- Joins a servo horn to a sprung pushrod: it swivels with the horn and slides along the rod. Five per hand, 4,000 a year.
- Datum: rod axis = Z, swivel axis = Y, crossing at the origin.
- Along Z: a steel tube, 3 mm outside, slides through and may lean 3 degrees.
- At the +Z end: a compression spring, 5.8 mm outside, presses on the block and must stay centred.
- At the -Z end: a flat nylon washer of 7 mm diameter bears.
- Along Y: a shoulder screw with a 3 mm shoulder and 2 mm of M2 thread, drawn tight. The thread must not touch the tube.
- Up to 10 N along the rod. Dry, not lubricated.

The screw wants a flat to tighten on, and the spring and the washer want square ends, so I start from 8 mm hexagon brass, C360. It is sawn, turned, cross drilled and tapped, and it slides on steel without oil.

The bore is 3.6 mm. Over the 6 mm that guides the tube, 0.6 mm of play allows 5.7 degrees, more than the 3 needed. From bore to flat there is 2.2 mm of wall, so the 2 mm thread is fully held and ends short of the tube.

At the +Z end a recess, 6.1 mm across and 2 mm deep, centres the spring. The other end stays flat, and the 7 mm washer lies wholly within the hexagon. The block is 8 mm long, which leaves 1 mm between the M2 hole and the recess. A turned chamfer breaks the corners at both ends.

The model, in OpenSCAD:

```openscad
// Swivel block.

$fn = 96;

block_af = 8;
block_l = 8;
block_bore = 3.6;     // the tube may rock in the bore
block_d = 9.4;
block_chamfer = 0.6;  // the turned chamfer that breaks the corners
seat_d = 6.1;
seat = 2;             // a recess in the block centres the spring

eps = 0.01;

module hexagon() {
    cylinder(h = block_l, d = block_af / cos(30), center = true, $fn = 6);
}

module turned() {
    r = block_d / 2;
    z = block_l / 2;
    rotate_extrude()
        polygon([
            [0, -z],
            [r - block_chamfer, -z],
            [r, -z + block_chamfer],
            [r, z - block_chamfer],
            [r - block_chamfer, z],
            [0, z]
        ]);
}

module block() {
    difference() {
        intersection() {
            turned();
            hexagon();
        }
        cylinder(h = block_l + 2 * eps, d = block_bore, center = true);
        translate([0, 0, block_l / 2 - seat])
            cylinder(h = seat + eps, d = seat_d);
        // M2, for the shoulder screw
        rotate([90, 0, 0])
            cylinder(h = 2 * block_af, r = 1, center = true);
    }
}

block();
```
